- Keeps moist air and condensate away from the Peltier modules of a PCR instrument. It closes the joint between a circuit board, which surrounds the modules, and the plastic frame screwed down over them.
- Datum: the centre of the frame, in mm.
- Frame: its flat underside starts at an opening of 124 × 107 and extends to 131 × 131. Four feet, 6.8 across at x ±61, y ±61, hold it 2 mm above the board.
- Board: edges at y ±57 and x 66; on the left it continues outward to its plugs, so tracks cross the joint. Soldered leads reach out to y ±51.3.
- The frame is thin plastic and must not bow between its four M3 screws.
- Surroundings: a warm heat sink below, a block at 4 to 100 °C inside, water and traces of ethanol.
- Needed: 1,500 a year.

**A closed frame of soft sponge.** The joint runs right round the modules in one plane, so a flat ring seals it. It is die cut from closed-cell silicone sponge, which takes up no water and stands the block's heat.

**Squeeze.** The frame's feet fix the gap at 2 mm. A free thickness of 3 mm is pressed together by a third, which takes up unevenness and the height of the tracks. Solid rubber would need far more force for that and could bow the frame between its screws.

**Outline of 130 x 113 mm, 3 mm wide.** At front and rear, only 3.5 mm of board lies under the frame, between its opening and the board's edge. The ring fills this strip except for the last 0.5 mm. Its inner edge is level with the frame's opening and stays 2.2 mm clear of the soldered leads.

**Corners.** They are rounded to 4 mm, and the ring passes 1.1 mm from the frame's feet.

The model, in CadQuery:

```python
"""Board gasket."""

import cadquery as cq

BOARD_GASKET = (3, 2)
RETAINER = (130, 113)
RETAINER_WALL = 3

outer = RETAINER
inner = [size - 2 * RETAINER_WALL for size in RETAINER]
t = BOARD_GASKET[0]
r = 4

window = (
    cq.Workplane("XY")
    .rect(*inner)
    .extrude(t)
    .edges("|Z")
    .fillet(max(r - (outer[0] - inner[0]) / 2, 1))
)

ring = (
    cq.Workplane("XY")
    .rect(*outer)
    .extrude(t)
    .edges("|Z")
    .fillet(r)
    .cut(window)
)

result = ring
```
